The gear that swings a robot's thumb needs a cover, 1,000 a year. It is in plain view and must keep cables and fingers out. Datum: the gear's axis, z along it, x into the palm.

The cover mounts on a plate 20 x 34 mm whose face is at x = 7.5. Two 2.2 mm tapping screws come through it from behind at (y, z) = (-5.2, 6) and (5.2, 6), and reach 6 mm past the face. The gear's teeth sweep a radius of 8 mm but come no more than 5 mm in front of the axis. They lie between z = -6.5 and -1.5, and the gear's hub, 8 mm across, runs on down to z = -11.3. Two bearing posts, 11 mm wide, reach x = -4.6. Bearing flanges 7.5 mm across lie on the axis from z = 15.4 to 17.95 at both ends. Beyond z = 18 and -18 the thumb's arms swing past. A bow joins them round the front; its inside is 13.3 mm from the axis, with corners rounded to 7 mm.

At z = -4 a rack slides in a groove 6.1 mm wide, which runs out sideways to y = 30 and is open at the front. Loose cables lie there. The rack's teeth stand 0.5 mm out of the groove, to x = 7. The groove's banks are level with the plate's face, and beyond the plate each is 3.45 mm wide.

A visible cup with a tongue and screw bosses is one simple PC-ABS moulding. It carries no load, so the wall is 1.2 mm.

The cup is 19.6 x 34.6 mm, which leaves 0.7 mm to the thumb's arms at each end. Its front stands 7.5 mm before the axis, so its inner face clears the posts by 1.7 mm and the teeth by 1.3 mm. The end walls would run into the bearing flanges; a slot 7.9 mm wide, open toward the plate, lets each flange through.

A tongue 9 mm wide runs out to y = 30 over the rack's groove and keeps the cables away from the teeth. Two ribs under it rest on the groove's banks.

Two bosses stand on the plate and take the screws in 1.75 mm pilot holes, 13.8 mm deep. The cup's rim stops 0.7 mm short of the plate, so the bosses and ribs seat first, and the rack's teeth pass under the rim and the tongue with 0.2 mm to spare. The front has two shallow slots.

For the screws alone, holes 7 mm deep would do. But each boss would then be solid for 6.8 mm below its hole: a post 4 mm thick behind the 1.2 mm front, which would leave a sink mark in plain view. So the holes end level with the front's inner face, where the wall round each is 1.3 mm thick. The front is moulded with a fine texture, to hide the faint mark that remains; the model doesn't show it.

The part in CadQuery (millimetres):

```python
"""Seat cover."""

import math
import cadquery as cq

DRAFT = 1
CORE_DRAFT = 0.6
PILOT_D, BOSS_D = 1.75, 4.4  # for 2.2 tapping screws; this cover's bosses are 0.6 slimmer at the plate
BRACKET_H = 42
BLOCK_FRONT, BLOCK_RIM, BLOCK_W, BLOCK_H, BLOCK_R, BLOCK_WALL = -7.5, 6.8, 19.6, 34.6, 4, 1.2
BLOCK_SLOTS, BLOCK_SLOT_L, BLOCK_SLOT_H, BLOCK_SLOT_DEPTH = [(-3.6, -0.7), (3.6, -0.7)], 4.8, 1.2, 0.5
BLOCK_SCREWS = [(-5.2, 6), (5.2, 6)]
SEAT_FACE = 7.5
SEAT_W = 20
UPRIGHT_Z = (11.4, 15.4)
SWING_FLANGE_D = 7.5
HOOD_W, HOOD_R = 9, 3  # a tongue of the seat cover shuts the rack's guide, and keeps the leads out of it
RACK_Z = -4
GUIDE_END = 30


def slope(degrees):
    return math.tan(math.radians(degrees))


def oblong(u0, u1, v0, v1, radius=0, inset=0):
    """A rectangle, with round corners if a radius is given, moved inward by inset."""
    sketch = (
        cq.Sketch()
        .push([((u0 + u1) / 2, (v0 + v1) / 2)])
        .rect(u1 - u0 - 2 * inset, v1 - v0 - 2 * inset)
        .reset()
    )
    if radius:
        sketch = sketch.vertices().fillet(radius - inset).reset()
    return sketch


def prism(corners, start, end, draft=DRAFT, inset=0):
    """The oblong drawn out along X; it narrows from start to end by the draft."""
    narrow = inset + abs(end - start) * slope(draft)
    return (
        cq.Workplane("YZ", origin=(start, 0, 0))
        .placeSketch(
            oblong(*corners, inset=inset),
            oblong(*corners, inset=narrow).moved(cq.Location(cq.Vector(0, 0, end - start))),
        )
        .loft(ruled=True)
    )


def post(diameter, y, z, length, draft=DRAFT):
    """A boss or core pin that widens from the seat face towards the front."""
    return cq.Workplane(
        obj=cq.Solid.makeCone(
            diameter / 2,
            diameter / 2 + length * slope(draft),
            length,
            cq.Vector(SEAT_FACE, y, z),
            cq.Vector(-1, 0, 0),
        )
    )


def block_skin(inset=0):
    corners = (-BLOCK_W / 2, BLOCK_W / 2, -BLOCK_H / 2, BLOCK_H / 2, BLOCK_R)
    return (
        prism(corners, BLOCK_RIM, BLOCK_FRONT + inset, DRAFT, inset)
        .faces("<X")
        .edges()
        .fillet(1.6 - inset)
    )


def bush_slot(side):
    half = SWING_FLANGE_D / 2 + 0.2
    return (
        cq.Workplane("XY", origin=(0, 0, side * UPRIGHT_Z[1]))
        .polyline([(-half, -half), (SEAT_FACE, -half - 0.2), (SEAT_FACE, half + 0.2), (-half, half)])
        .close()
        .extrude(side * (BRACKET_H / 2 - UPRIGHT_Z[1]))
        .edges("|Z and <X")
        .fillet(half - 0.1)
    )


depth, low, high = SEAT_FACE - BLOCK_FRONT - BLOCK_WALL, RACK_Z - HOOD_W / 2, RACK_Z + HOOD_W / 2

cover = block_skin().union(prism((0, GUIDE_END, low, high, HOOD_R), BLOCK_RIM, BLOCK_RIM - BLOCK_WALL))
for z in (low, high - BLOCK_WALL):  # the tongue rests on the guide's cheeks, clear of the teeth
    cover = cover.union(
        prism((SEAT_W / 2 + HOOD_R, GUIDE_END - HOOD_R, z, z + BLOCK_WALL), BLOCK_RIM, SEAT_FACE)
    )
cover = cover.cut(block_skin(BLOCK_WALL))

for y, z in BLOCK_SCREWS:
    cover = cover.union(post(BOSS_D - 0.6, y, z, depth + 0.3, CORE_DRAFT))
for y, z in BLOCK_SCREWS:  # down to the front, which a solid foot would mark; its fine texture isn't drawn
    cover = cover.cut(post(PILOT_D, y, z, depth, -CORE_DRAFT))

for side in (1, -1):
    cover = cover.cut(bush_slot(side))

for y, z in BLOCK_SLOTS:
    corners = (
        y - BLOCK_SLOT_L / 2,
        y + BLOCK_SLOT_L / 2,
        z - BLOCK_SLOT_H / 2,
        z + BLOCK_SLOT_H / 2,
        BLOCK_SLOT_H / 4,
    )
    cover = cover.cut(prism(corners, BLOCK_FRONT, BLOCK_FRONT + BLOCK_SLOT_DEPTH, 3 * DRAFT))

result = cover
```
